- Two thin carbon stays brace a helicopter's tail boom. This part holds both near half length, so that they don't buckle.
- Boom: carbon tube of 38 mm, whose axis is the datum. It may not be drilled.
- Stays: 18 mm tubes. Here their centres lie 73.2 mm to each side of the boom's axis and 104.0 mm above it.
- Each stay sits in a bought rubber-lined clip. The clip's flat leg lies 11.3 mm inboard of the stay's centre, and its M5 screw hole 15 mm below it.
- Force: about 30 N from each stay, in any direction across it.
- Ahead, another fitting begins 15 mm from this part's middle plane.
- Vibration and rain; five a year.

The clips dictate two upright faces, 61.9 mm to either side and 88.9 mm above the boom. A flat T reaches both: a cross bar 14 mm high whose ends are those faces, on a stem 14 mm wide. An M5 thread runs into each end.

All of it lies in one plane, so it is cut by laser from 10 mm plate of 6061. That thickness leaves room round the M5 threads and stays well clear of the fitting ahead. If both stays push sideways together, the stem's foot sees 60 N x 79 mm on 10 x 14 mm, or 15 MPa.

As the tube may not be drilled, the T ends in an eye. It is bored to 38.1 mm and slit below, and one M4 screw through two ears draws it shut. It can be slid and turned until the stays lie straight.

The part in CadQuery (millimetres):

```python
"""Spreader."""

import math
import cadquery as cq

PITCH = {3: 0.5, 4: 0.7, 5: 0.8, 6: 1, 8: 1.25, 10: 1.5}
CORE = {3: 2.5, 4: 3.3, 5: 4.2, 6: 5, 8: 6.8}
CLEAR = {3: 3.4, 4: 4.5, 5: 5.5, 6: 6.6, 8: 9}
EYE_WIDTH = 8
BALL_SPACER = 3
BALL_OFF = EYE_WIDTH / 2 + BALL_SPACER  # from the face that a rod end is bolted to, to its centre
STAY_CLIP = (21, 12, 0.8, 1.5, 5.3, 15, 21)
FRAME_T = 8
TOP_Z = 495
FRAME_TOP = TOP_Z + FRAME_T
BOOM_ROOT, BOOM_FALL = (-215, 0, 307.5), 1.2
FRONT_TUBE = (38, 1.5)
SPREADER_S = -836
SPREADER_T = 10
STAY_CLAMP_S = -1770
STAY_CLAMP_W = 54
STAY_ROOT = (-178, 110)
CLAMP_EAR, CLAMP_SLIT, CLAMP_REACH = 20, 4, 13


def cos(angle):
    return math.cos(math.radians(angle))


def position(location):
    return cq.Vector(*location.toTuple()[0])


def tap_hole(d, depth):
    """A blind thread below z = 0, with the core drilled three pitches deeper."""
    end = depth + 3 * PITCH[d]
    return (
        cq.Workplane("XZ")
        .polyline([
            (0, 0),
            (d / 2, 0),
            (d / 2, -depth),
            (CORE[d] / 2, -depth),
            (CORE[d] / 2, -end),
            (0, -end - 0.3 * CORE[d]),
        ])
        .close()
        .revolve(360, (0, 0), (0, 1))
    )


BOOM = cq.Location(cq.Vector(*BOOM_ROOT)) * cq.Location(cq.Vector(0, 0, 0), cq.Vector(0, 1, 0), -BOOM_FALL)


def stay_balls(side):
    root = cq.Vector(STAY_ROOT[0], side * STAY_ROOT[1], FRAME_TOP + BALL_OFF)
    clamp = cq.Vector(STAY_CLAMP_S, side * (STAY_CLAMP_W / 2 + BALL_OFF), 0)
    return root, position(BOOM * cq.Location(clamp))


STAY_ENDS = [position(BOOM.inverse * cq.Location(ball)) for ball in stay_balls(1)]
STAY_RUN = STAY_ENDS[0] - STAY_ENDS[1]
STAY_SLOPE = math.degrees(math.atan(STAY_RUN.z / STAY_RUN.x))
STAY_MIDDLE = STAY_ENDS[1] + STAY_RUN * ((SPREADER_S - STAY_CLAMP_S) / STAY_RUN.x)
SPREADER_END = round(STAY_MIDDLE.y - STAY_CLIP[0] / 2 - STAY_CLIP[2], 1), round(STAY_MIDDLE.z - STAY_CLIP[5] / cos(STAY_SLOPE), 1)  # beside and above the boom
BALL_TAP = 13


def clamp_plate(body, tube, thickness, way):
    """A plate with a slit eye for a boom tube; the ears stand up (way 1) or down (-1), and an M4 screw from -x draws them shut."""
    screw_y = way * (tube / 2 + CLAMP_REACH)
    ears = (
        cq.Workplane("XY")
        .box(CLAMP_EAR, 24, thickness, centered=(True, True, False))
        .edges("|Z")
        .fillet(3)
        .translate((0, screw_y - way * 6, 0))
    )
    eye = cq.Workplane("XY").circle(tube / 2 + 6).extrude(thickness)
    bore = cq.Workplane("XY").circle(tube / 2 + 0.05).extrude(thickness)
    slit = cq.Workplane("XY").center(0, screw_y).rect(CLAMP_SLIT, 40).extrude(thickness)
    screw = cq.Workplane("YZ", origin=(0, screw_y, thickness / 2))
    thread = screw.circle(4 / 2).extrude(CLAMP_EAR)
    clearance = screw.circle(CLEAR[4] / 2).extrude(-CLAMP_EAR)
    return body.union(eye).union(ears).cut(bore).cut(slit).cut(thread).cut(clearance)


def make_spreader():
    """Holds both stays half way, each by a clip on an end of the cross bar."""
    x, y = SPREADER_END
    bar = (
        cq.Workplane("XY")
        .box(2 * x, 14, SPREADER_T, centered=(True, True, False))
        .edges("|Z")
        .fillet(1)
        .translate((0, y, 0))
    )
    tee = cq.Workplane("XY").box(14, y, SPREADER_T, centered=(True, False, False)).union(bar)
    spreader = clamp_plate(tee, FRONT_TUBE[0], SPREADER_T, -1)
    for side in (-1, 1):
        hole = tap_hole(5, BALL_TAP).rotate((0, 0, 0), (0, 1, 0), side * 90)
        spreader = spreader.cut(hole.translate((side * x, y, SPREADER_T / 2)))
    return spreader


result = make_spreader()
```
